Guide rollers hold a stacker's mast sections in line, and each needs a pin on a flat steel wall. Measure everything from that wall.

- The wall has a 12 mm locating hole, 6.5 mm deep at the least. Some walls can't be pierced, because a roller runs on the far side.
- The roller is a sealed bearing: 45 mm bore, 28 mm wide, 88.2 mm outside. Its inner ring is 58.8 mm across at the face, and the outer ring must turn free of the wall.
- A second, small roller takes side thrust. It comes in a round holder of 30 mm diameter that reaches from 13 to 37.4 mm, with a 0.5 mm shim under it, on the same axis.
- The opposite channel's web is 39.1 mm away.
- Radial load is 20 kN on the large roller.
- Eight per truck make 2,400 a year, so machining time counts.

A bolt can't pass the wall, so the stub is welded on, which asks for a weldable steel. S355 is strong enough: 20 kN acts 14 mm from the collar's face, and on 45 mm diameter that makes 31 MPa.

An 11.85 mm spigot, 6 mm long, centres the stub in its hole. The collar is 57 mm across and 4 mm high. It gives the weld its edge, stands the roller off the wall and touches only the inner ring.

The 45.01 mm seat is a light press fit. A groove just beyond the 28 mm roller takes a standard retaining ring. A 29.98 mm bore from the free end holds the side roller's holder, with its floor at 12.5 mm to leave room for the shim. The stub ends at 37.4 mm, short of the opposite web.

All of it is turned from bar, with seat and bore in one chucking so that both rollers share an axis.

CAD program (CadQuery, mm):

```python
"""Roller stub."""

import cadquery as cq

TIGHT, SNUG = 0.02, 0.01  # interference: bores of N6 and dowel holes; shafts of k6
MAST_ROLLER = (45, 88.2, 28)
STUB_D, STUB_SPIGOT, STUB_COLLAR, COLLAR_RIM, STUB_L, SHIM_T = 12, 6, 4, 57, 37.4, 0.5
HOLDER_D = 30
HOLDER_Z = 13


def turned(profile):
    """Revolves (diameter, z) points about z."""
    return (
        cq.Workplane("XZ")
        .polyline([(d / 2, z) for d, z in profile])
        .close()
        .revolve(360, (0, 0, 0), (0, 1, 0))
    )


GROOVE_Z, GROOVE_D, GROOVE_W = STUB_COLLAR + MAST_ROLLER[2], 42.5, 1.85


def make_roller_stub():
    """Pin of a mast roller, welded round its collar, grooved for a DIN 471 ring and bored for the side roller's holder"""
    d, z, bore = MAST_ROLLER[0] + SNUG, -STUB_SPIGOT, HOLDER_D - TIGHT
    return turned([
        (0, z), (STUB_D - 1.15, z), (STUB_D - 0.15, z + 0.5), (STUB_D - 0.15, 0),
        (COLLAR_RIM, 0), (COLLAR_RIM, STUB_COLLAR), (d, STUB_COLLAR), (d, GROOVE_Z),
        (GROOVE_D, GROOVE_Z), (GROOVE_D, GROOVE_Z + GROOVE_W), (d, GROOVE_Z + GROOVE_W),
        (d, STUB_L - 0.5), (d - 1, STUB_L),
        (bore + 1, STUB_L), (bore, STUB_L - 0.5), (bore, HOLDER_Z - SHIM_T), (0, HOLDER_Z - SHIM_T),
    ])


result = make_roller_stub()
```
